- Roof and backbone of a floor robot's curved squeegee.
- Datum: on the floor under the middle of the rear axle, x rearward, y sideways, z up, mm.
- Two 4 mm walls stand under it: the front one at radius 954 to 958 about x −640, the rear one at 819 to 823 about x −472. Blades and clamp bands outside them reach radii 948.5 and 828.5.
- On top: a 38 mm suction tube at (330, 0); hand knobs M6 at (326, ±95) for the carrier and (264, ±340) for the castors; 4 mm dowels at (259, ±352).
- Wall guide rollers turn on M8 pins at (164, ±487).
- Worst load: 1,200 N rearward at one guide roller, held at the carrier's knobs.
- Wet, dirty. 300 a year.

If a guide roller catches, 1,200 N acts 392 mm outside the nearest carrier knob and bends the plate in its own plane with 470 N m. There the crescent is 48.8 mm wide. At 6 mm thick that gives 198 MPa, just under the 210 MPa yield of stainless 304, before the welded walls help; at the suction hole it needs them.

Six millimetres also gives the M6 knobs a full diameter of thread, so no nuts are needed in the wet chamber.

The plate is laser cut flat. Its edges follow the bands, at radii 948.5 and 830, so it covers both blades. It is trimmed at y ±498, and 16 mm radius ears carry the guide pins in 8.2 mm holes. Air and water leave through a 34 mm hole that matches the tube's bore, except in front, where it ends at the front wall's rear face, radius 958 about x −640. A full circle would run from x 313 to 347, but the front wall stands at x 314 to 318: the wall's bare edge would lie across the hole, and a slit up to 1 mm wide ahead of it would draw in air over the front blade. Ended at the wall, the hole is 29 mm from front to rear and keeps 91% of the bore's area.

The dowel holes are reamed to 3.98 mm for a press fit. They and the threads are finished after welding, which would distort them.

The part in CadQuery (millimetres):

```python
"""Beam top."""

import cadquery as cq

FRONT_BLADE, REAR_BLADE = (310, 950, 30.8), (355, 827, 36.8)  # x at the middle, radius, half angle
BLADE_T, BAND_T, BEAM_T = 4, 1.5, 4  # the last is the walls'
BEAM_Z = (22, 58)
BEAM_TOP_T = 6
BEAM_TOP = BEAM_Z[1] + BEAM_TOP_T
GUIDE_AT = (164, 487)
BEAM_END = 498
CASTOR_KNOB = (264, 340)
CASTOR_DOWEL = (259, 352)
CASTOR_DOWEL_SEAT = 3.98
PORT_X, HOSE_D, BEAM_KNOB = 330, 38, (326, 95)
SIDES = (-1, 1)


def discs(r, *points):
    """Discs as thick as the beam's top, at its height."""
    return cq.Workplane("XY", origin=(0, 0, BEAM_Z[1])).pushPoints(points).circle(r).extrude(BEAM_TOP_T)


GUIDES = [(GUIDE_AT[0], s * GUIDE_AT[1]) for s in SIDES]
BEAM_KNOBS = [(BEAM_KNOB[0], s * BEAM_KNOB[1]) for s in SIDES]
CASTOR_KNOBS = [(CASTOR_KNOB[0], s * CASTOR_KNOB[1]) for s in SIDES]
CASTOR_DOWELS = [(CASTOR_DOWEL[0], s * CASTOR_DOWEL[1]) for s in SIDES]

front = (FRONT_BLADE[0] - FRONT_BLADE[1], 0)
rear = (REAR_BLADE[0] - REAR_BLADE[1], 0)

# the suction hole ends at the front wall's rear face
port = discs(HOSE_D / 2 - 2, (PORT_X, 0)).cut(discs(FRONT_BLADE[1] + BLADE_T + BEAM_T, front))

top = (
    discs(REAR_BLADE[1] + 3, rear)
    .cut(discs(FRONT_BLADE[1] - BAND_T, front))
    .intersect(cq.Workplane("XY").box(1000, 2 * BEAM_END, 3 * BEAM_TOP))
    .union(discs(16, *GUIDES))
    .cut(discs(8.2 / 2, *GUIDES))
    .cut(discs(6 / 2, *BEAM_KNOBS, *CASTOR_KNOBS))
    .cut(discs(CASTOR_DOWEL_SEAT / 2, *CASTOR_DOWELS))
    .cut(port)
)

result = top
```
